The carriage joins a router spindle's clamp to its plunge rail. Datum: the spindle's axis and the lower end of its 69 mm barrel.

In front is the clamp, with a flat back 43 mm behind the axis, reaching from 20 to 80 mm above the barrel's end. Its top has an M3 thread 39 mm behind the axis.

Behind is the rail block, 40 mm wide, with its face 48 mm behind the axis. Its M3 threads, 3.6 mm deep, are 28 mm apart across and 15 mm up, centred at height 66.5. Two drive legs also press on the back at ±16.5 mm. Their M3 screws pass through to the clamp at heights 27.5 and 36.5.

The barrel must always seat at the same height. At full plunge a deck lies 8 mm below its end. Loads are 100 N up or down and 50 N sideways at the cutter. Make ten a year.

Only 5 mm lies between clamp and rail block, so the carriage is a 5 mm plate with a ledge at each end, milled in one piece from 6061-T6.

Behind the clamp the plate is 40 mm wide, like the block. Four countersunk M3 × 8 screws leave their heads flush under the clamp and reach 3 mm into the block. Four plain holes let the drive legs' screws pass straight into the clamp, so the drive force doesn't cross the rail screws.

The upper lip, 4 mm thick, lies on the clamp's top and takes the upward feed force. One M3 screw ties it down.

The lower foot is the barrel's stop. It's 20 mm wide and 4 mm thick, which leaves 4 mm above the deck. It laps only 3 mm under the barrel's edge, so the middle stays free for the collet. With 100 N about 10 mm out it sees 1,000 / 53 = 19 MPa.

The part in OpenSCAD (millimetres):

```openscad
// Carriage. The origin lies on the spindle's axis, 34 mm below the lower end of its barrel.

$fn = 96;
eps = 0.01;

CLEAR_3 = 3.4;
SINK_3 = 6.9;  // countersink for ISO 10642 heads
BLOCK_W = 40;
BLOCK_Z = 100.5;
BLOCK_PATTERN = [28, 15];
BLOCK_SCREWS = [for (i = [1, -1], j = [1, -1]) [i * BLOCK_PATTERN[0] / 2, BLOCK_Z + j * BLOCK_PATTERN[1] / 2]];
PAD_Y = 43;
CARRIAGE_T = 5;
CARRIAGE_Z = 56;
LIP_T = 4;
LIP_Y = 35.5;
LIP_SCREW_Y = 39;
CARRIAGE_BACK = PAD_Y + CARRIAGE_T;
// the end of the spindle's barrel stands on this foot
SEAT_Z = 34;
SEAT_T = 4;
SEAT_W = 20;
SEAT_Y = 31.5;
FORK_Z = 58;
FORK_H = 16;
LEG_X = 16.5;
FORK_SCREWS = [for (s = [1, -1], k = [1, -1]) [s * LEG_X, FORK_Z + FORK_H / 2 + k * 4.5]];
CLAMP_Z = 54;
CLAMP_H = 60;
CLAMP_TOP = CLAMP_Z + CLAMP_H;
CORNER_R = 2;
NECK_R = 6.5;

// Places children on the pad at each [x, z], with z pointing to the back.
module at_pad(spots) {
    for (p = spots)
        translate([p[0], PAD_Y, p[1]])
            rotate([-90, 0, 0])
                children();
}

// A 90 degree countersink, d across at the face.
module sink(d) {
    depth = d / 2 - 1;
    translate([0, 0, -eps])
        cylinder(h = depth + eps, r1 = d / 2 + eps, r2 = d / 2 - depth);
}

// A box between the given pairs of coordinates.
module block(x, y, z) {
    translate([x[0], y[0], z[0]])
        cube([x[1] - x[0], y[1] - y[0], z[1] - z[0]]);
}

function wide(width) = [-width / 2, width / 2];

module outline() {
    offset(r = CORNER_R) offset(delta = -CORNER_R)
        offset(r = -NECK_R) offset(delta = NECK_R)
            polygon([
                [SEAT_W / 2, SEAT_Z - SEAT_T],
                [SEAT_W / 2, CARRIAGE_Z],
                [BLOCK_W / 2, CARRIAGE_Z],
                [BLOCK_W / 2, CLAMP_TOP + LIP_T],
                [-BLOCK_W / 2, CLAMP_TOP + LIP_T],
                [-BLOCK_W / 2, CARRIAGE_Z],
                [-SEAT_W / 2, CARRIAGE_Z],
                [-SEAT_W / 2, SEAT_Z - SEAT_T]
            ]);
}

module carriage() {
    difference() {
        translate([0, CARRIAGE_BACK, 0])
            rotate([90, 0, 0])
                linear_extrude(height = CARRIAGE_BACK - SEAT_Y)
                    outline();

        // the clamp lies between a lip and the spindle's foot, which keeps the barrel above the deck at full plunge
        block(wide(BLOCK_W + 2 * eps), [SEAT_Y - eps, PAD_Y], [SEAT_Z, CLAMP_TOP]);
        block(wide(BLOCK_W + 2 * eps), [SEAT_Y - eps, LIP_Y], [CLAMP_TOP - eps, CLAMP_TOP + LIP_T + eps]);

        at_pad(concat(BLOCK_SCREWS, FORK_SCREWS))
            translate([0, 0, -eps])
                cylinder(h = CARRIAGE_T + 2 * eps, d = CLEAR_3);
        at_pad(BLOCK_SCREWS)
            sink(SINK_3);

        translate([0, LIP_SCREW_Y, CLAMP_TOP - eps])
            cylinder(h = LIP_T + 2 * eps, d = CLEAR_3);
    }
}

carriage();
```
